This part joins the removable nose of a handheld pipette controller to its housing and leads the air on. Heights are from the underside of the housing's floor, on the nose axis.
- Housing, split through the axis: 2 mm floor, 13.3 mm hole, and ribs 16.1 mm apart above it. Two 2.2 mm screws cross at +12.5, 1 mm ahead of the axis and 14 mm behind, between bosses 3 mm apart.
- Nose cone: 32 x 1.5 mm internal thread, off in three turns; its stop face comes to -1.2.
- Filter: 29 mm disc, top at -6, pulled off by its edge.
- Rubber gasket on the filter: 16 x 3.8 mm flange, squeezed 0.3 mm, then 4.6 mm of neck and 10.7 mm bead. It stays when the filter goes.
- Hose: 2.5 mm bore, leaving rearward at +6.2.
- 40 N upward; 20 kPa either way; ethanol.
- 30,000 a year.

Hand tightening must not decide how hard the seals are squeezed. So the cone lands on a rim from 32 to 33.4 mm across, and the roof over the gasket sits 3.5 mm above the filter. That squeezes the 3.8 mm flange by 0.3 mm, however hard the cone is turned. A 40 N shove on the 72 mm² rim gives 0.6 MPa.

The part is moulded in acetal, which lets the thread run smoothly and the gasket's groove strip off the core. The groove is 10.45 mm across behind a 10 mm bore, so only 0.23 mm deep a side.

The skirt ends 0.3 mm above the filter, which leaves the disc's edge free for the fingers. The disc below and a 16 mm square flange above trap the housing's floor. The flange sits between the ribs and takes the torque of unscrewing. A 3 mm web fills the gap between the screw bosses. The hose goes on a barb with a 3.25 mm crest.

The part in CadQuery (millimetres):

```python
"""Nose mount. The filter's disc hangs free under it, for the fingers; two shell screws clamp its web.
The underside of the housing's floor is at z = 105, the nose axis is z, and x points rearward"""

import cadquery as cq

WALL = 2
RING_Z = 105
NOSE_SCREWS, NOSE_WEB, NOSE_EYE = [(-1, 117.5), (14, 117.5)], 3, 3.2  # their bosses clamp the web of the nose mount
SCREW_CLEAR = 2.4
THREAD_D = 32
THREAD_Z = 99.3
THREAD_L = 4.5
STOP_D, STOP_Z = 33.4, THREAD_Z + THREAD_L  # the cone lands on the mount's rim, which sets the squeeze of the seals
GASKET_D = 10
GASKET_TOP = 107.3
GASKET_GROOVE = 10.45
GASKET_BEAD_Z = 104.8
ROOF_Z, NECK_D, FLANGE_W, FLANGE_T, NOSE_PORT = 102.5, 13, 16, 1.6, (7, 111.2)
NOSE_BARB = cq.Plane(origin=(NOSE_PORT[0], 0, NOSE_PORT[1]), xDir=(0, 0, -1), normal=(0, -1, 0))
BARB_L = 5.5
BARB_D = 2.9
BARB_CREST = 3.25
BARB_BORE = 1.3


def turned(profile, plane="XZ"):
    """Revolves (diameter, height) points about the y axis of a plane."""
    points = [(d / 2, z) for d, z in profile]
    return cq.Workplane(plane).polyline(points).close().revolve(360, (0, 0, 0), (0, 1, 0))


def barb(body, plane, depth):
    """A hose barb, its bore going on into the piece."""
    spigot = turned([(0, -0.5), (BARB_D, -0.5), (BARB_D, 2.5), (BARB_CREST, 2.7), (BARB_D, BARB_L - 0.4), (BARB_D - 0.4, BARB_L), (0, BARB_L)], plane)
    bore = turned([(0, -depth), (BARB_BORE - 0.25, -depth), (BARB_BORE, BARB_L), (0, BARB_L)], plane)
    return body.union(spigot).cut(bore)


flange, tower = RING_Z + WALL + 0.25, NOSE_PORT[1] + 2.4
(first, height), (last, _) = NOSE_SCREWS
front, step, rear, low, high = first - NOSE_EYE, NOSE_PORT[0] - 0.5, last + NOSE_EYE, height - NOSE_EYE, height + NOSE_EYE
web = [(front, flange + 1), (step, flange + 1), (step, low), (rear, low), (rear, high), (front, high)]

mount = turned([(0, THREAD_Z), (THREAD_D - 1, THREAD_Z), (THREAD_D, THREAD_Z + 0.3), (THREAD_D, STOP_Z), (STOP_D, STOP_Z), (STOP_D, RING_Z - 0.4),
                (NECK_D, RING_Z), (NECK_D, flange + 0.5), (6, flange + 0.5), (6, tower), (0, tower)])
mount = mount.union(
    cq.Workplane("XZ", origin=(0, 0, flange + FLANGE_T / 2))
    .rect(FLANGE_W, FLANGE_T + 0.2)
    .extrude(FLANGE_W / 2, both=True, taper=0.7)
)
mount = mount.union(cq.Workplane("XZ").polyline(web).close().extrude(NOSE_WEB / 2, both=True))
mount = mount.cut(cq.Workplane("XZ").pushPoints(NOSE_SCREWS).circle((SCREW_CLEAR + 0.2) / 2).extrude(NOSE_WEB, both=True))
mount = mount.union(turned([(0, -NOSE_PORT[0]), (4, -NOSE_PORT[0]), (4, 0), (0, 0)], NOSE_BARB))
mount = mount.cut(
    turned([(0, THREAD_Z), (THREAD_D - 5, THREAD_Z), (THREAD_D - 5.2, ROOF_Z), (GASKET_D + 0.8, ROOF_Z), (GASKET_D, ROOF_Z + 0.7),
            (GASKET_D, GASKET_BEAD_Z - 0.3), (GASKET_GROOVE, GASKET_BEAD_Z), (GASKET_GROOVE, GASKET_TOP - 0.8), (GASKET_D, GASKET_TOP),
            (3, GASKET_TOP + 0.2), (2.8, tower - 1.4), (0, tower - 1.4)])
)
mount = barb(mount, NOSE_BARB, NOSE_PORT[0])

result = mount
```
